A mains motor must hold exactly 500 rpm on 50 Hz, and this is the permanent magnet on its rotor. Around it stand two rings of flat steel claws, whose faces are 15.35 mm from the axis at their centre lines; the radial gap there should be 0.25 to 0.4 mm. Measured from the rotor's middle, the claws' straight parts lie between 3 and 14.5 mm on either side, and beyond that they bend away. A 4 mm steel shaft runs through the centre, and a nylon hub is moulded between it and the magnet. The hub's two lips, 26 mm across, trap the magnet endwise and cover the ends of its bore. The hub adds no path for the flux, and the joint must carry an estimated 128 Nmm in a jam. The winding nearby reaches about 115 °C by estimate. The maker builds 60,000 motors a year.

The speed asks for 120 x 50/500 = 12 poles round the rim. Ferrite suits a small, warm motor made in this number; it is pressed in a twelve-pole field, fired, and magnetised on the rotor.

With only nylon against the ring's bore, the flux must arc from pole to pole within the ferrite. On a 30 mm rim each pole is π x 30/12 = 7.9 mm wide, so a half-circle between two pole centres goes 3.9 mm deep. A 22 mm bore leaves a 4 mm wall, which holds it.

The rim is ground to 30 mm, since the 0.35 mm air gap depends on it. The bore stays as fired, because the moulded nylon follows its shape. Two flats, 20.5 mm apart, key the hub against turning and come straight from the press tool.

A dimple in one end face is the mark to magnetise it by. The poles must be magnetised where the press field oriented them, or they come out weak, and on the rotor the hub's lips hide the flats. With no mark, the magnetising coils could stand up to half a pole, 15°, off. The press tool forms the dimple, 1 mm across and 0.5 mm deep, in line with a pole's centre. At 14 mm from the axis it lies midway across the 2 mm of end face that the lip leaves in sight.

A length of 28 mm covers the claws' straight parts to within 0.5 mm of where they bend away. More length would face little steel.

The part in build123d (millimetres):

```python
"""Magnet. Pole-oriented ferrite, with twelve poles of 0.17 T round its rim."""

from build123d import *

MAGNET_D = 30
MAGNET_BORE = 22
MAGNET_FLATS = 20.5
MAGNET_L = 28
MARK_D, MARK_R = 1, 14  # a round dimple in line with a pole's centre, outside the hub's lip


def magnet_bore():
    with BuildSketch() as bore:
        Circle(MAGNET_BORE / 2)
        Rectangle(MAGNET_BORE + 1, MAGNET_FLATS, mode=Mode.INTERSECT)
    return bore.sketch


stock = 0

with BuildPart() as magnet:
    Cylinder(MAGNET_D / 2 + stock, MAGNET_L)
    extrude(magnet_bore(), amount=MAGNET_L, both=True, mode=Mode.SUBTRACT)
    with Locations((MARK_R, 0, MAGNET_L / 2)):
        Sphere(MARK_D / 2, mode=Mode.SUBTRACT)

result = magnet.part
```
